Needed: the joint between a rod antenna and its insulating post on a satellite's deck, six a year.

- The post's top is a flat 22 mm across, with a central bore 9 mm in diameter and 3.3 mm deep. The joint is centred there and also bonded.
- An M5 feed screw comes up through the post. It clamps the joint with 1.5 kN, carries the radio signal, and reaches 8.5 mm past the joint's lower end.
- The rod is 6 mm in diameter and up to 402 mm long. It points 30 degrees above the deck, and its axis crosses the post's.
- Rods are fitted last, by hand, and must come out again. On some posts only the left side can be reached, on others only the right.
- At 60 g the longest rod bends its root with 3.4 N m.
- The signal path must stay conductive after storage in air.

The signal passes from screw to rod through this part, so it is brass C360, plated gold against tarnish. Brass also turns easily and holds a small thread well.

The shape is a 24 mm ball on a 20 mm neck, with an 8.9 mm pilot below. A ball gives the slanted rod the same depth of metal at any angle. The neck stays inside the post's 22 mm flat.

The rod's socket is 6.02 mm, an easy fit by hand, and holds 14 mm of the rod. It passes 3 mm beyond the ball's centre, and about 2.5 mm of brass remains between it and the M5 drilling. The M5 thread is 10 mm deep for the 8.5 mm of screw.

An M4 thread crosses the ball from side to side, so the set screw goes in from whichever side is free. Pilot, neck and half the ball are turned first, then the other half; the slanted and cross holes are made in a jig.

The part in build123d (millimetres):

```python
"""Antenna head."""

from functools import cache
from build123d import *

PITCH = {2.5: 0.45, 3: 0.5, 4: 0.7, 5: 0.8, 6: 1.0, 8: 1.25}
PRESS = 0.02  # the rod must come out again, so its socket is so much wider than the rod
EDGE = 0.5  # lead-in chamfers
ROD_D = 6
ROD_CANT = 30
ROD_START = -2
ROD_SCREW = (4, 6)
ROD_SCREW_AT = 1.5
BALL_D, BALL_Z, BALL_NECK, BALL_PILOT = 24, 16, 20, (9, 3)
DOWN = (Align.CENTER, Align.CENTER, Align.MAX)
FLIP = Rot(180, 0, 0)


def facing(origin, way):
    """A place whose z points that way."""
    return Location(Plane(origin, z_dir=way))


def under(points, z):
    return [Pos(x, y, z) * FLIP for x, y in points]


def drill(mouths, d, depth):
    with Locations(*mouths):
        Cylinder(d / 2, depth, align=DOWN, mode=Mode.SUBTRACT)


def tap(mouths, size, depth):
    """A blind thread, drilled three pitches deeper."""
    drill(mouths, size, depth)
    drill(mouths, round(size - PITCH[size], 1), depth + 3 * PITCH[size])


def lead_in(builder, *rims, size=EDGE):
    """Chamfers the round edges (diameter, height) about the z axis."""
    circles = builder.edges().filter_by(GeomType.CIRCLE)
    chamfer([e for e in circles if any(abs(e.radius - d / 2) + (e.arc_center - Vector(0, 0, z)).length < 1e-3 for d, z in rims)], size)


ROD_AXIS = Pos(0, 0, BALL_Z) * Rot(0, 90 - ROD_CANT, 0)


@cache
def make_antenna_head():
    pilot, length = BALL_PILOT[0] - 0.1, BALL_PILOT[1]
    with BuildPart() as part:
        with BuildSketch(Plane.XZ):
            with Locations((0, BALL_Z)):
                Circle(BALL_D / 2)
            Rectangle(BALL_NECK, BALL_Z, align=(Align.CENTER, Align.MIN))
            Rectangle(pilot, length, align=(Align.CENTER, Align.MAX))
            split(bisect_by=Plane.YZ)
        revolve(axis=Axis.Z)
        lead_in(part, (pilot, -length))
        tap(under([(0, 0)], -length), 5, 10)
        drill([ROD_AXIS * Pos(0, 0, BALL_D / 2)], ROD_D + PRESS, BALL_D / 2 - ROD_START + 1)
        drill([ROD_AXIS * facing((0, BALL_D / 2, ROD_SCREW_AT), (0, 1, 0))], ROD_SCREW[0], BALL_D)
    return part.part


result = make_antenna_head()
```
